A floor-standing gantry frame rests on four columns. This piece joins one column to the floor.

- The column is a 100 × 100 mm steel tube, standing upright on the middle of the piece and joined rigidly to it.
- The floor is concrete, up to 10 mm out of level. M16 anchor studs stand 50 mm above it, at the corners of a 220 mm square centred on the column. Each takes a 3 mm washer and a 14.8 mm nut.
- The frame is levelled here from above, by M16 screws that push on the floor. The gap is grouted afterwards.
- Load: 6 kN downward. In an emergency stop, a moment of 3.7 kN·m from the column.
- Indoors, with foam drips.
- 48 a year.

The piece has to spread a column's moment to four anchors and still be liftable. A laser-cut S235 plate does that and welds to the tube.

It measures 300 × 300 × 20 mm. Tipping about its edge, the moment pulls two anchors with 3.7 kN·m / 0.26 m = 14.2 kN. The opposite edge, 100 mm outside the column's face, presses back with at most 14.2 + 6 = 20.2 kN. There the plate bends at 20,200 × 100 / (300 × 20² / 6) = 101 N/mm², less than half of S235's yield strength.

The thickness also gives the levelling screws 20 mm of M16 thread. With washer and nut it leaves 12 mm of stud for lifting, against the 10 mm asked.

The four tapped holes lie on a 240 mm circle, midway between the anchors and 70 mm from the column's faces, so a spanner gets at both. Anchor holes of 20 mm allow 2 mm of drilling error each way. The corners are rounded to 10 mm, and there is a 40 mm hole in the middle.

The model, in build123d:

```python
"""Foot."""

import math
from collections import namedtuple
from build123d import *

UP, DOWN, OUT, IN, BACK, FRONT = (Vector(v) for v in ((0, 0, 1), (0, 0, -1), (1, 0, 0), (-1, 0, 0), (0, 1, 0), (0, -1, 0)))
STANDING = (Align.CENTER, Align.CENTER, Align.MIN)
COARSE = {4: 0.7, 5: 0.8, 6: 1, 8: 1.25, 10: 1.5, 12: 1.75, 16: 2}
Slab = namedtuple("Slab", "length width thick")
Holes = namedtuple("Holes", "kind d points way depth through pitch")


def grid(xs, ys, z=0):
    return [(x, y, z) for x in xs for y in ys]


def both(size, middle=0):
    return (middle - size, middle + size)


def ring(diameter, count, start, z=0):
    turns = [math.radians(start + k * 360 / count) for k in range(count)]
    return [(diameter / 2 * math.cos(t), diameter / 2 * math.sin(t), z) for t in turns]


def tapped(d, points, way, depth, through=True, pitch=None):
    return Holes("tap", d, points, way, depth, through, pitch or COARSE[d])


FOOT = Slab(300, 300, 20)
ANCHOR_PITCH = 220
LEVELLING_CIRCLE = 240
FOOT_HOLES = [tapped(16, ring(LEVELLING_CIRCLE, 4, 0, FOOT.thick), DOWN, FOOT.thick)]


def boss(d, length, points=((0, 0, 0),), way=UP, mode=Mode.ADD):
    with Locations(*(Plane(p, z_dir=way) for p in points)):
        Cylinder(d / 2, length, align=STANDING, mode=mode)


def bore(d, length, points=((0, 0, 0),), way=UP):
    boss(d, length, points, way, Mode.SUBTRACT)


def drill(table):
    for holes in table:
        if holes.kind == "lead":
            with Locations(*(Plane(p, z_dir=holes.way) for p in holes.points)):
                Cone(holes.d / 2 + holes.depth * math.tan(math.radians(30)), holes.d / 2, holes.depth, align=STANDING, mode=Mode.SUBTRACT)
        else:
            bore(holes.d, holes.depth, holes.points, holes.way)


CENTRE = [(0, 0, 0)]
size = FOOT
table = FOOT_HOLES
corner = 10
cut = [(20, grid(both(ANCHOR_PITCH / 2), both(ANCHOR_PITCH / 2))), (40, CENTRE)]

with BuildPart() as part:
    with BuildSketch() as sketch:
        Rectangle(size.length, size.width)
        if corner:
            fillet(sketch.vertices(), corner)
    extrude(amount=size.thick)
    for d, points in cut:
        bore(d, size.thick, points)
    drill(table)

result = part.part
```
